For the sloping sides of the tail we need the outward-facing skin, the half that covers the fixed part ahead of the control surface. A second half, facing inward, is glued to it along the leading edge.

All sizes run aft from the leading edge, inside the skin, on the panel's mid-plane. Inside, the skin follows a symmetrical four-digit aerofoil, 179 mm chord and 10% thick, with each face raised evenly from nothing at the leading edge to 0.7 mm at the trailing edge. The end fittings' shoulders stand 467.2 mm apart, and from each a 10 mm spigot of that section reaches under the skin. An upright web, 3 mm thick, closes the panel with its rear face 128.1 mm aft. Ahead of it two ribs, 3 mm thick and 66.3 mm apart about the panel's middle, are glued to the skin. The control surface turns about a hinge 135 mm aft, with a round nose of 5.7 mm radius, and moves 25° each way.

A spar inside takes the bending, so the skin sees air pressure of some 550 Pa. It is out in sun and rain. 300 a year.

With the spar taking the bending, this skin only has to hold its shape under 550 Pa between the fittings, the ribs and the web. ASA sheet 0.7 mm thick does that at little weight, which counts at the tail, and it stands sunlight.

The section is the same from end to end, so one straight forming tool is enough. The half has no undercut above its glue seam at the leading edge. The length is 466.9 mm, which leaves 0.14 mm at each shoulder for glue.

The rear edge needed the most thought. The skin runs on past the web to 131 mm aft, 4 mm short of the hinge. There it overhangs the web by 2.9 mm and covers the front of the gap, while the control surface's nose still turns about 1.1 mm beneath it. As the nose is round about the hinge, that gap stays the same at every angle.

There are no holes in it, so only its glued joints face the weather: the seam at the leading edge, one at each shoulder, and the one along the web, which rain can reach through the gap.

CAD program (CadQuery, mm):

```python
"""Outer slope skin.

x is 0 at the leading edge, inside the skin, and runs forward, so what lies aft is negative. y runs along the panel from its middle, and z points out of the skin.
"""

import math
import cadquery as cq

GLUE = 0.14  # bond line
HALF_SEAM = 0.09  # half of the bond line between two skins
SKIRT, DRAFT = 10, 4  # every skin is formed this far past its seam, then trimmed
TAIL_SKIN = 0.7
EDGE = 0.7  # half thickness of a trailing edge, inside the skin
CONTROLS = {"Ruddervator": (5, 44, 464)}
CONTROL_GAP = 1.6
TAIL_CHORD, TAIL_THICK = 179, 0.1


def tan(degrees):
    return math.tan(math.radians(degrees))


def skirted(points):
    """A half section's control points, run on past the seam with draft."""
    first, last = points[0][0], points[-1][0]
    drops = (SKIRT / 5, SKIRT)
    return [*[(first + d * tan(DRAFT), -d) for d in drops[::-1]], *points, *[(last - d * tan(DRAFT), -d) for d in drops]]


def grown(points, wall):
    """The control points of a section, moved outward by a wall."""
    here = [cq.Vector(*p) for p in points]
    legs = [(b - a).normalized() for a, b in zip(here, here[1:])]
    out = []
    for p, before, after in zip(here, [legs[0], *legs], [*legs, legs[-1]]):
        way = (before + after).normalized()
        normal = cq.Vector(way.y, -way.x)
        out.append(p + normal * (wall / math.sqrt(way.dot(after))))
    return out


def foil_height(u, chord, thick):
    """Half thickness of a NACA four-digit section, at a share u of the chord, raised evenly by up to EDGE at the trailing edge."""
    half = 5 * thick * (0.2969 * math.sqrt(u) - 0.126 * u - 0.3516 * u ** 2 + 0.2843 * u ** 3 - 0.1036 * u ** 4)
    return chord * half + EDGE * u


def foil_net(chord, thick):
    shares = [(i / 20) ** 2 for i in range(20)] + [0.94, 1 - 3 * EDGE / chord, 1 - EDGE / chord]
    return skirted([(-u * chord, foil_height(u, chord, thick)) for u in shares] + [(-chord - EDGE / 2, -EDGE / 2)])


def form(wall=0.0, length=600):
    """The shape that the skin is formed over, moved outward by a wall."""
    p = grown(foil_net(TAIL_CHORD, TAIL_THICK), wall)
    # where the uniform cubic B-spline of the control points passes its knots
    knots = [
        p[0],
        p[1] * (1 / 4) + p[2] * (7 / 12) + p[3] * (1 / 6),
        *[(a + b * 4 + c) * (1 / 6) for a, b, c in zip(p[2:-4], p[3:-3], p[4:-2])],
        p[-2] * (1 / 4) + p[-3] * (7 / 12) + p[-4] * (1 / 6),
        p[-1],
    ]
    return (
        cq.Workplane("XZ", origin=(0, length / 2, 0))
        .spline(
            [(k.x, k.y) for k in knots],
            tangents=[((b - a).x * 3, (b - a).y * 3) for a, b in (p[:2], p[-2:])],
            parameters=[float(i) for i in range(len(knots))],
            scale=False,
        )
        .close()
        .extrude(length)
    )


TAIL_PANEL = CONTROLS["Ruddervator"][2] + 2 * CONTROL_GAP
RUDDER_X = CONTROLS["Ruddervator"][1] - TAIL_CHORD


def cove(name):
    """From the hinge to where the fixed skin ends."""
    radius = CONTROLS[name][0] + TAIL_SKIN
    return round(0.7 * radius, 1)


TAIL_COVE = RUDDER_X + cove("Ruddervator")

# ahead of the cove, above the seam and between the panel's ends
region = (
    cq.Workplane("XY")
    .box(200, TAIL_PANEL - 2 * GLUE, 100, centered=(False, True, False))
    .translate((TAIL_COVE, 0, HALF_SEAM))
)

result = form(TAIL_SKIN).intersect(region).cut(form())
```
